Please design the seal between the lid and rim of our transformer tank. Both are flat, painted steel, 8 mm and 10 mm thick, with an outline of 216 × 336 mm. The rim's opening is 176 × 296.

Eight M6 screws draw them together. From the tank's centre they lie at x = ±99 with y = −110, 0 and 110, and at x = 0 with y = ±159.

Inside is warm transformer oil, 25 mm below the lid. The space above it is vented, so there is no pressure, but oil splashes up when the machine is wheeled about. The lid comes off for repairs. We build 200 tanks a year.

With no pressure behind it, the seal only has to stop splashes and seeping. It must also make up for the unevenness of welded, painted faces. A soft flat sheet does that without a machined groove.

I use nitrile-bonded cork, which stands oil, 3 mm thick. The screws squeeze it by a fifth, to 2.4.

It is cut in one piece, as a joint in the ring would be a place to leak. The band is 20 mm wide and follows the rim inside and out, with corners of 3 and 10 mm. The screw holes are 7 mm, so the M6 threads don't drag on the cork. That leaves 7.5 mm of cork on the oil side of each hole and 5.5 outside, wide enough not to tear in handling. A knife or a simple cutter makes it, with no die.

The model, in FreeCAD:

```python
"""Tank gasket. Nitrile-bonded cork of 3, squeezed by a fifth."""

import FreeCAD as App
import Part
from FreeCAD import Vector

BOTH = (-1, 1)

TANK_W = 180
TANK_L = 300
TANK_T = 2
RIM_W = 18
GASKET_T = 2.4
LID_SCREWS = [(s * (TANK_W + RIM_W) / 2, y) for s in BOTH for y in (-110, 0, 110)]
LID_SCREWS += [(0, s * (TANK_L + RIM_W) / 2) for s in BOTH]


def tank_plan(grow, radius):
    width = TANK_W + 2 * grow
    length = TANK_L + 2 * grow
    box = Part.makeBox(width, length, 3, Vector(-width / 2, -length / 2, -GASKET_T))
    uprights = [e for e in box.Edges if abs(e.tangentAt(e.FirstParameter).z) > 0.99]
    return box.makeFillet(radius, uprights)


holes = [Part.makeCylinder(7 / 2, 3, Vector(x, y, -GASKET_T)) for x, y in LID_SCREWS]

result = tank_plan(RIM_W, 10).cut(tank_plan(-TANK_T, 3)).cut(Part.makeCompound(holes))

Part.show(result)
```
